- Drinks get spilt on this robot. The part keeps what runs over the hip's flat roof out of the opening for column and cables, with electronics below.
- Datum: centre of the opening, on the roof's top face; x across, y to the back, z up.
- Opening: 108 (x) by 180 (y), corner radius 12. All of it must stay free for the cables.
- Roof: 3 mm plastic in two halves, with a 0.5 mm gap between them at y -30. From x ±82.5 outward, a gutter under the gap drains it.
- Roof holes: 4.5 mm at x ±68, y ±42. Under them lies a metal plate, 156 x 104, with M4 threads right through its 8 mm.
- Hidden under the torso's shell. No load but the screws.
- Yearly need: 40.

Water on a flat roof needs two barriers: a wall against a wave, and a seal against creep underneath.

The wall follows the opening's edge, 2.5 mm thick and 16 mm high, and takes nothing from the cables' room. Round it runs a 4 mm flange, 152 x 198, wide enough for the screws.

In the flange's underside is a groove 3 wide and 2 deep, for 3 mm square foam cord. Screwed down, the cord is squeezed by 1 mm near the screws. Its ends lie 51 mm past them, beyond the metal plate, so there the thin roof gives way and the squeeze is less. The cord also crosses the gap between the roof's halves at y -30, but doesn't fill it: left open, the gap would lead water under the cord and into the opening.

Four M4 x 16 screws pass 4 mm of flange and 3 mm of roof, which leaves 9 mm, enough for the plate's full 8 mm of thread. They clamp roof and seal at once. But they stand outside the cord, and their holes lead through the roof to the electronics.

So the cord alone doesn't keep the water out, and neutral-cure silicone does the rest. Before the part is screwed down, the gap is filled with it, flush with the roof, from the opening's edge to x ±83, where the gutter has taken over. A bead of the same goes under the flange's rim all round, outside the screws, and some under each screw's head. The screws are tightened while it is wet, and what comes out is smoothed along the rim. To take the roof off, the silicone must be cut, and laid anew afterwards.

PA12, printed and left as blasted, since nobody sees it.

The model, in CadQuery:

```python
"""Coaming."""

import cadquery as cq

CLEAR = {3: 3.4, 4: 4.5, 5: 5.5, 6: 6.6, 8: 9}  # clearance holes
PRINT_WALL = 2.5
FOAM, FOAM_GROOVE = 3, 2  # square foam seals, and the depth of their grooves


def grid(dx, dy):
    return [(x, y) for x in (-dx, dx) for y in (-dy, dy)]


HIP_SCREWS = grid(68, 42)
ROOF_WAY = (54, 90, 12)  # for the spine and the harness
COAMING, COAMING_T, COAMING_H = (76, 99, 21), 4, 16  # keeps what is spilt out of that way


def rounded_box(size, height):
    """A block on the XY plane; size is (half width, half length, corner radius)."""
    dx, dy, r = size
    return cq.Workplane("XY").rect(2 * dx, 2 * dy).extrude(height).edges("|Z").fillet(r)


def inset(size, by):
    return tuple(s - by for s in size)


def foam_loop(size, depth):
    return rounded_box(size, depth).cut(rounded_box(inset(size, FOAM), depth))


ROOF_SEAL = tuple(size + 2 * FOAM for size in ROOF_WAY)

coaming = (
    rounded_box(COAMING, COAMING_T)
    .union(rounded_box(inset(ROOF_WAY, -PRINT_WALL), COAMING_H))
    .cut(rounded_box(ROOF_WAY, COAMING_H))
    .cut(foam_loop(ROOF_SEAL, FOAM_GROOVE))
)

# outside the cord, so silicone goes under the flange's rim and the screws' heads
screw_holes = cq.Workplane("XY").pushPoints(HIP_SCREWS).circle(CLEAR[4] / 2).extrude(COAMING_T)
coaming = coaming.cut(screw_holes)

result = coaming
```
